A dosing head is tilted to its working angle about this horizontal part and then locked. Measured from the outer face of the supporting plate, the plate holds it from 0 to 12 mm with a set screw, the head's slit clamp grips it from 42 to 82 mm, the head's own plate passes round it up to 92 mm, and a hose clamp grips it from 112 to 140 mm. All their holes will be bored to suit it. The hose clamp may be shifted outward by 40 mm during setting. The head weighs 1.5 kg, with its centre 64 mm from the datum and about 60 mm off the axis, and must stay within 0.02 mm. Coating fluid may drip on it. Need: ten a year.

Turning and sliding under clamps calls for a round, smooth bar without steps. Ground stainless bar comes that way, resists the fluid without a finish, and is harder than aluminium where the set screw bites.

I choose 15 mm. The head's 15 N acts 52 mm from the plate, and the rod bends by 15 × 52³ / (3 × 193,000 × 2,485) = 0.0015 mm, far inside the limit. The head also tries to turn with 15 N × 0.06 m = 0.9 N m. Over the free 30 mm between plate and clamp this twists the rod by 900 × 30 / (75,000 × 4,970) = 0.000072 rad, which moves the head's centre, 60 mm off the axis, by 0.0043 mm. Bend and twist together make about 0.006 mm, still inside the 0.02 mm. The clamp and the set screw hold the 0.9 N m by friction; their grip should be tried with the real head.

The length is 190 mm. The hose clamp ends at 140 mm, so 50 mm stays free, enough for its 40 mm shift. The ends are faced and chamfered 0.5 mm so that they enter close bores without scraping them. There is no flat, because it would fix the angle that has to be set.

The part in FreeCAD (millimetres):

```python
"""Tilt rod."""

import FreeCAD as App
import Part
from FreeCAD import Vector

LEAD_IN = 0.5
ROD_D = 15
ROD_LENGTHS = {"Cross rod": 150, "Focus rod": 135, "Tilt rod": 190, "Hose rod": 60}
piece = "Tilt rod"

rod = Part.makeCylinder(ROD_D / 2, ROD_LENGTHS[piece], Vector(0, 0, 0), Vector(0, 0, 1))
rims = [e for e in rod.Edges if isinstance(e.Curve, Part.Circle)]
result = rod.makeChamfer(LEAD_IN, rims)

Part.show(result)
```
